Under the lifting plate of a transport robot runs a pair of stiffeners, which also hold the sheet cover and the cart's safety hooks. Design the stiffener. Lengths are from the plate's middle.

- The plate is aluminium, 8 mm thick, 510 wide and 690 long. It carries 276 kg and rests on nuts 200 mm either side of the middle.
- M8 countersunk screws come down through it at 0 and ±310.
- The cover's end walls have inner faces 741 mm apart, each with a 9 mm hole 12.5 mm below the plate's underside. M8 screws pull them against the part.
- A hook swings on an M6 screw at −250, also 12.5 mm below the plate, on the side that faces the robot's centre line. It pulls up with 500 N.
- Room below the plate: 28 mm with the lift down. At −194 the fixed rubber buffer that pushes the hook shut reaches under the part's inner edge.
- It rides on the lift, so weight counts.
- 100 a year.

All three jobs lie on one straight line, so one bar does them. I saw it from 6061-T6 flat bar, 20 mm wide and 25 mm deep: light, and strong enough for threads.

Standing on edge, the bar has a stiffness of 20 × 25³ / 12 = 26,000 mm⁴. The whole 510 × 8 plate has only 21,800, so each bar more than doubles it.

The length is 740.4 mm. That leaves 0.3 mm at each end, so the cover drops over the bars and its walls barely bend when the end screws are tightened. Those threads are M8, 16 mm deep, and the 20 mm width leaves 6 mm of metal beside them. The depth of 25 mm puts them at mid-height, 12.5 mm below the plate, and clears the hook's buffer by 3 mm.

Three M8 threads go right through from above. The hook's M6 thread crosses the full 20 mm, more than three diameters, so the repeated pull doesn't strip the aluminium.

CAD program (CadQuery, mm):

```python
"""Deck bar, the stiffener. The origin is its centre, 12.5 below the plate's underside; y runs along it and z up."""

import cadquery as cq

PITCH = {3: 0.5, 4: 0.7, 5: 0.8, 6: 1, 8: 1.25, 10: 1.5, 12: 1, 16: 1, 19: 1, 22: 1}
TAP_DRILL = {3: 2.5, 4: 3.3, 5: 4.2, 6: 5, 8: 6.8, 10: 8.5, 12: 11}
END_THREAD = 16
DECK_L = 745
DECK_T = 2
DECK_BAR = (20, DECK_L - 2 * DECK_T - 0.6, 25)
DECK_BAR_YS = (-310, 0, 310)
RAIL = (40, 25)
CROSS_TUBE = (30, 20)
CROSS_TUBE_YS = (-280, 0, 280)
ANCHOR = (30, 30, RAIL[1] + CROSS_TUBE[1])
ANCHOR_Y = CROSS_TUBE_YS[-1] - (CROSS_TUBE[0] + ANCHOR[1]) / 2


def drill(body, face, places, d, depth=None):
    return (
        body.faces(face)
        .workplane(centerOption="CenterOfBoundBox")
        .pushPoints(places)
        .hole(d, depth)
    )


def tap_blind(body, face, places, thread, depth):
    """A blind thread, drilled three pitches deeper."""
    body = drill(body, face, places, thread, depth)
    return drill(body, face, places, TAP_DRILL[thread], depth + 3 * PITCH[thread])


def make_deck_bar():
    bar = cq.Workplane("XY").box(*DECK_BAR)
    bar = drill(bar, ">Z", [(0, y) for y in DECK_BAR_YS], 8)
    bar = drill(bar, ">X", [(-ANCHOR_Y, 0)], 6)
    for end in ("<Y", ">Y"):
        bar = tap_blind(bar, end, [(0, 0)], 8, END_THREAD)
    return bar


result = make_deck_bar()
```
